On each side of a gripper, links swing beside a flat steel cheek, and flash from hot castings could fall between them. Each side needs a shield. Take x forward from the cheek's rear end, y from its middle line, and depth from its outer face.

- The cheek is 48 mm wide there, with M4 threads on its middle line at x = 35 and 80.
- Bolt washers end at x = 17.5, and pivot heads begin at x = 97.
- The links move at both sides of the cheek, from y = 25 outward. Their faces lie 6 mm deep and their pins 6.7 mm.
- Shield at least 40 mm to each side of the middle line. The links' outer ends may show when the jaws are shut.
- It comes off for greasing.
- 80 a year, two to a gripper.

A flat plate would cover the links but stand open at its edges, 6 mm above them. I bend both wings inward by 8°, just outside the cheek at y = 25. At the outer edge, 55 mm from the middle, the sheet is then 1.8 mm above the links, so little can get under it and nothing rubs.

It is 1.5 mm DC01, laser-cut with its two 4.5 mm holes and bent twice on the brake. The same piece fits both sides of the gripper.

Lengthwise it runs from x = 19 to 94. That leaves 1.5 mm to the bolts' washers and 3 mm to the pivots' heads, so either can be undone with the guard in place. Toward the rear it narrows to 46 mm a side. Two M4 screws release it.

The model, in CadQuery:

```python
"""Link guard. Its middle lies on the cheek; its wings lean toward the links."""

import math
import cadquery as cq

CLEAR = {3: 3.4, 4: 4.5, 5: 5.5, 6: 6.6, 8: 9, 10: 11, 12: 13.5, 16: 17.5}


def polar(r, angle):
    return r * math.cos(math.radians(angle)), r * math.sin(math.radians(angle))


GUARD_X, GUARD_HALF, GUARD_T, GUARD_FOLD, GUARD_LEAN, GUARD_SCREWS = (19, 45, 94), (46, 55), 1.5, 25, 8, [(35, 0), (80, 0)]


def guard_outline():
    (rear, knee, front), (low, high) = GUARD_X, GUARD_HALF
    return [(rear, -low), (knee, -high), (front, -high), (front, high), (knee, high), (rear, low)]


def guard_side():
    """The folded sheet seen along x, with sharp folds."""
    shift = GUARD_T / 2 * math.tan(math.radians(GUARD_LEAN / 2))
    top, bottom = GUARD_FOLD + shift, GUARD_FOLD - shift
    right = [(bottom, 0), (bottom + reach, -drop), (top + reach, GUARD_T - drop), (top, GUARD_T)]
    return right + [(-y, z) for y, z in reversed(right)]


reach, drop = polar(GUARD_HALF[1], GUARD_LEAN)
outline = cq.Workplane("XY").polyline(guard_outline()).close().extrude(drop, both=True)

result = (
    cq.Workplane("YZ")
    .polyline(guard_side())
    .close()
    .extrude(GUARD_X[2])
    # folds: inside radius below, outside radius above
    .edges("|X")
    .edges(">>Z[-2]")
    .fillet(GUARD_T)
    .edges("|X")
    .edges(">Z")
    .fillet(2 * GUARD_T)
    .intersect(outline)
    .faces(">Z")
    .workplane(origin=(0, 0, GUARD_T))
    .pushPoints(GUARD_SCREWS)
    .hole(CLEAR[4])
)
```
